- The last gear before a robot's flipper shaft, and also the slipping disc of a bought friction limiter.
- The limiter grips both faces with linings from 40 to 58 mm diameter. It slips at 80 Nm, and the gear then turns on its 40 mm steel bush.
- The bush is 29 long from the fixed lining, and the adjusting nut needs 14 of that.
- Pinion: 22 teeth, module 1.25, 20 degrees, 14 wide, hardened; centres 46.25 apart.
- Normal speed 5 rpm, both ways; blows on the flipper reach the slip torque.
- Inside the sealed hull.
- One a robot, 40 a year.

The clutch shapes this gear more than its teeth do. It has no key, because it must slip. The bore is 40.05 mm, a running fit on the bush, and both faces stay plain, because lightening holes would break up the surface that the linings grip.

The centres ask for 52 teeth. Their root circle is 61.9 mm, so the 58 mm linings lie wholly inside it.

At slip the tooth force is 80 / 0.0325 = 2.5 kN. With the pinion's full 14 mm of face, bending comes to about 340 MPa. That and the contact pressure call for 16MnCr5, hobbed and case hardened. The hard skin also keeps the faces from scoring when the clutch slips. The bore is ground after hardening, so the gear runs true on its bush. At 14 mm it leaves the adjusting nut its full length, with 1 mm over.

CAD program (CadQuery, mm):

```python
"""Flipper gear."""

import math
import cadquery as cq


def polar(radius, angle):
    return (radius * math.cos(math.radians(angle)), radius * math.sin(math.radians(angle)))


MODULE, PINION_TEETH, GEAR_W, BACKLASH = 1.25, 22, 14, 0.1
FLIPPER_TEETH = 52
LIMITER_BUSH = 40


def gear_profile(module, teeth):
    """Involute teeth of 20 degrees, the first on +x."""
    pitch = module * teeth / 2
    base, root, tip = pitch * math.cos(math.radians(20)), pitch - 1.25 * module, pitch + module

    def half_angle(r):
        involute = [math.tan(a) - a for a in (math.radians(20), math.acos(min(base / r, 1)))]
        return math.degrees(math.pi / 2 / teeth - BACKLASH / 2 / pitch + involute[0] - involute[1])

    profile = cq.Workplane("XY").moveTo(*polar(root, -half_angle(root)))
    for middle in (360 * k / teeth for k in range(teeth)):
        profile = (
            profile
            .threePointArc(polar(pitch, middle - half_angle(pitch)), polar(tip, middle - half_angle(tip)))
            .threePointArc(polar(tip, middle), polar(tip, middle + half_angle(tip)))
            .threePointArc(polar(pitch, middle + half_angle(pitch)), polar(root, middle + half_angle(root)))
            .lineTo(*polar(root, middle + 360 / teeth - half_angle(root)))
        )
    return profile.close()


gear = gear_profile(MODULE, FLIPPER_TEETH).extrude(GEAR_W)

# bore for the limiter's bush, chamfered at both ends
bore = cq.Workplane("XY").circle((LIMITER_BUSH + 0.05) / 2).extrude(GEAR_W)
gear = (
    gear.cut(bore)
    .edges(cq.selectors.BoxSelector((-1, -1, -1), (1, 1, GEAR_W + 1)))
    .chamfer(0.5)
)

result = gear
```
